- Joins two driven wheels of a rail vehicle and carries the gearmotor that turns them.
- Datum: the axle's middle.
- Gearmotor: about 29 kg, hung at the middle. Hollow shaft 156 long, bore 31.78, keyway 10 wide. Peak torque 120 N m, held by an arm 155 mm off the axis.
- Bearings: self-aligning, bore 31.78, inner rings from 563 to 601 mm each way, balls at 579.
- Wheels: aluminium hubs, bore 31.5, keyway 10 wide, seated from 602 to 628 mm each way. Tread centre at 618. Each must be held against sliding off.
- Wheel load: 2.1 kN in work, 8 kN in a rare buffer stop.
- It has to go in from one side, through the gearmotor. Bearings and wheels then slide on over its ends.
- Our lathe takes 1 m between centres.
- Indoors, dry. Yearly need: 240.

The wheels sit 39 mm outside their bearings, so a buffer stop bends the bar with 8,000 × 39 = 312 N m. At 31.75 diameter that is 99 MPa. In work, wheel load and weight give about 164 N m at the middle, and the torque arm's push up to 224 more: 123 MPa before the keyway's notch, reversing with every turn. That calls for 42CrMo4.

At 1,256 long it won't go in the lathe. I buy ground bar that already fits bearings and gearmotor, saw it, mill the keyways and grind only the two wheel seats. They are 31.54, a press fit of 0.04 in the hubs, yet smaller than the bar, so the bearings slide over them.

The middle key is 63 long. The wheel keys are 22, and at 60 N m each presses on its hub with about 105 MPa, which aluminium stands. An M10 thread 24 deep in each end takes the wheel's retaining screw. The finish is only oil.

The model, in build123d:

```python
"""Axle. It lies along z with one end at z = 0, so the brief's datum, its middle, is at z = 628."""

import math
from build123d import *

Z = Vector(0, 0, 1)
BOTH = (1, -1)
UP = (Align.CENTER, Align.CENTER, Align.MIN)
BAR_L = 31.75
PITCH = {3: 0.5, 4: 0.7, 5: 0.8, 6: 1.0, 8: 1.25, 10: 1.5}
CORE = {3: 2.5, 4: 3.3, 5: 4.2, 6: 5.0, 8: 6.8, 10: 8.5}
KEYWAY = {4: (2.5, 1.8, 4), 5: (3, 2.3, 5), 6: (3.5, 2.8, 6), 8: (4, 3.3, 7), 10: (5, 3.3, 8)}  # DIN 6885: depth in the shaft and in the hub, height of the key
POST = 80
POST_Y = 529
FRAME_Y = POST_Y + POST / 2
WHEEL_W = 40
WHEEL_Y = 598
DISH = 10
HUB_Y, HUB_FLOOR, HUB_BORE, HUB_GRIP = FRAME_Y + 33, WHEEL_Y + WHEEL_W - DISH, 31.5, 0.04
AXLE_D = BAR_L
AXLE_HALF = HUB_FLOOR
AXLE_SEAT, AXLE_LEAD = (HUB_BORE + HUB_GRIP, HUB_FLOOR - HUB_Y + 0.5), 0.35
AXLE_STEPS = [AXLE_SEAT, (AXLE_D, 2 * (AXLE_HALF - AXLE_SEAT[1])), AXLE_SEAT]
AXLE_KEYS = {0: (AXLE_HALF, 10, 63), **{s: (AXLE_HALF + s * (HUB_Y + HUB_FLOOR) / 2, 10, 22) for s in BOTH}}  # middle, width, length


def rounded(points, radius=0):
    """A face within these corners; a third number is that corner's radius."""
    corners = [Vector(p[0], p[1]) for p in points]
    edges, ends = [], []
    for k, here in enumerate(corners):
        r = points[k][2] if len(points[k]) > 2 else radius
        back, on = (corners[k - 1] - here).normalized(), (corners[(k + 1) % len(corners)] - here).normalized()
        half = math.acos(max(-1, min(1, back.dot(on)))) / 2
        reach = r / math.tan(half) if half < 1.57 else 0
        ends.append((here + back * reach, here + on * reach))
        if reach:
            edges.append(Edge.make_three_point_arc(ends[-1][0], here + (back + on).normalized() * (r / math.sin(half) - r), ends[-1][1]))
    edges += [Edge.make_line(a[1], b[0]) for a, b in zip(ends, ends[1:] + ends[:1]) if (a[1] - b[0]).length > 1e-6]
    face = Face(Wire(edges))
    return face if face.normal_at().Z > 0 else -face


def oblong(x0, x1, y0, y1, radius=0):
    return rounded([(x0, y0), (x1, y0), (x1, y1), (x0, y1)], radius)


def punch(faces, plane, start, depth, mode=Mode.SUBTRACT):
    """Cuts flat shapes through the piece, from `start` along the plane's normal."""
    extrude([plane.offset(start) * f for f in faces], amount=depth, dir=plane.z_dir, mode=mode)


def drill(points, along, d, depth):
    with Locations(*[Plane(p, z_dir=along) for p in points]):
        Cylinder(d / 2, depth, align=UP, mode=Mode.SUBTRACT)


def tap(points, along, d, depth):
    """Blind tapped holes, drilled two pitches deeper than the thread."""
    drill(points, along, d, depth)
    drill(points, along, CORE[d], depth + 2 * PITCH[d])


def turned(outline, mode=Mode.ADD):
    """A body of revolution about z from corners (radius, z)."""
    revolve(Plane.XZ * rounded(outline), Axis.Z, mode=mode)


def shaft_outline(steps, lead=0.5):
    """The corners (radius, z) of a shaft of (diameter, length) steps, with a lead-in at each end."""
    corners, z = [], 0
    for d, length in steps:
        corners += [(d / 2, z), (d / 2, z + length)]
        z += length
    first, last = corners[0][0], corners[-1][0]
    return [(first - lead, 0), (first, lead), *corners[1:-1], (last, z - lead), (last - lead, z)]


def diameter_at(steps, z):
    for d, length in steps:
        if (z := z - length) <= 0:
            return d


def key_floor(steps, z, width):
    return round(diameter_at(steps, z), 1) / 2 - KEYWAY[width][0]


def shaft(steps, keys, lead=0.5):
    outline = shaft_outline(steps, lead)
    turned([(0, 0), *outline, (0, outline[-1][1])])
    for z, width, length in keys:
        punch([oblong(-width / 2, width / 2, z - length / 2, z + length / 2, width / 2)], Plane.YZ, key_floor(steps, z, width), 10)


# One ground bar from wheel to wheel, on which the gearmotor rides
with BuildPart() as axle:
    shaft(AXLE_STEPS, AXLE_KEYS.values(), AXLE_LEAD)
    for z, way in ((0, Z), (2 * AXLE_HALF, -Z)):
        tap([(0, 0, z)], way, 10, 24)

result = axle.part
```
